One of these closes each end of an underwater ring motor and holds the fixed half of its bearing. The datum is the housing's end face, outward positive. The housing has a 211 mm radius bore, 5 mm deep, and 16 M6 threads on 217 mm radius for countersunk screws. Midway between these, 16 reliefs of 8 mm diameter, centred on 211 mm radius, are cut 5 mm deep into the bore's edge. Twelve bearing segments, from 172 to 201 mm radius and 14 mm high, stand with their backs at +9.5 mm and reach inward; each has two M4 × 12 screws on 195.5 mm radius, ±9° from its middle, with heads on the inner side and 7.2 mm of segment under them. Outside, a flow ring with a 171.9 mm radius pilot is held by 16 M6 screws on 211 mm radius, midway between the others, which reach 19 mm past its seat. The rotor pushes on the segments with up to 3,600 N. Nothing may stand beyond 225 mm radius. Sea water; 240 a year.

Bearing alignment depends on this ring, so its register and the segments' pocket are milled in one set-up. The blank is laser cut from 6061-T6 plate; the finish is anodising and paint.

The register is 4 mm long, with 0.05 mm of play in the housing. The pocket, 201 mm in radius, locates the segments from outside. Behind them stays a web 5.5 mm thick, tapped M4. With 3,600 N at 180 mm radius, the web bends over 21 mm and sees about 12 MPa, even if it gets no help from being a closed ring.

The ring is 15 mm thick, which gives the flow ring's screws 15 mm of thread. Their tips end in 8 mm reliefs, half in the register and half in the housing. The countersinks to the housing are 0.8 mm deeper than flush, so the flow ring can lie over the heads. At 224.6 mm outside radius, with a 0.3 mm edge chamfer, 0.2 mm of face is left outside each countersink. The 172 mm bore centres the flow ring.

CAD program (CadQuery, mm):

```python
"""Mounting ring. z = 0 lies on the housing; the register points down, and the segments lie in its bore."""

import cadquery as cq

CLEARANCE = {4: 4.5, 5: 5.5, 6: 6.6, 8: 9.0}
RIM = {4: 0.3, 5: 0.3, 6: 0.3, 8: 0.4}  # straight rim of a DIN 7991 head
LEAD = 0.5  # lead-in and edge chamfer
OUTER_R = 225
SEAT_R = 211  # the housing's bore, which takes the register
RING_SCREWS = 16
RING_SCREW_R = 217
RING_SINK = 0.8
SEGMENTS = 12
SEGMENT_IN_R = 172
SEGMENT_SCREW_R = 195.5
SEGMENT_SCREW_ANGLE = 9
POCKET_R = 201
RING_R = OUTER_R - 0.4
RING_T = 15
RING_EDGE = 0.3
RING_BORE_R, RING_POCKET_Z, REGISTER_H, REGISTER_FIT = SEGMENT_IN_R, 9.5, 4, 0.05
NOZZLE_SCREWS = 16
NOZZLE_SCREW_R = 211
TIP_RELIEF = 8


def countersink_d(size, sink):
    return 2 * (size + RIM[size] + sink)


c, register = LEAD, SEAT_R - REGISTER_FIT
ring = (
    cq.Workplane("XZ")
    .polyline([
        (POCKET_R + c, -REGISTER_H), (register - c, -REGISTER_H), (register, c - REGISTER_H), (register, 0), (RING_R - c, 0), (RING_R, c),
        (RING_R, RING_T - RING_EDGE), (RING_R - RING_EDGE, RING_T), (RING_BORE_R + c, RING_T), (RING_BORE_R, RING_T - c), (RING_BORE_R, RING_POCKET_Z),
        (POCKET_R, RING_POCKET_Z), (POCKET_R, c - REGISTER_H),
    ])
    .close()
    .revolve(360, (0, 0, 0), (0, 1, 0))
)

top = cq.Workplane("XY", origin=(0, 0, RING_T))
ring = (
    ring.copyWorkplane(top)
    .polarArray(RING_SCREW_R, 180 / RING_SCREWS, 360, RING_SCREWS)
    .cskHole(CLEARANCE[6], countersink_d(6, RING_SINK), 90)
)
ring = ring.copyWorkplane(top).polarArray(NOZZLE_SCREW_R, 0, 360, NOZZLE_SCREWS).hole(6)
ring = (
    ring.copyWorkplane(cq.Workplane("XY"))
    .polarArray(NOZZLE_SCREW_R, 0, 360, NOZZLE_SCREWS)
    .circle(TIP_RELIEF / 2)
    .cutBlind(-REGISTER_H)
)
for angle in (-SEGMENT_SCREW_ANGLE, SEGMENT_SCREW_ANGLE):
    ring = ring.copyWorkplane(top).polarArray(SEGMENT_SCREW_R, angle, 360, SEGMENTS).hole(4)

result = ring
```
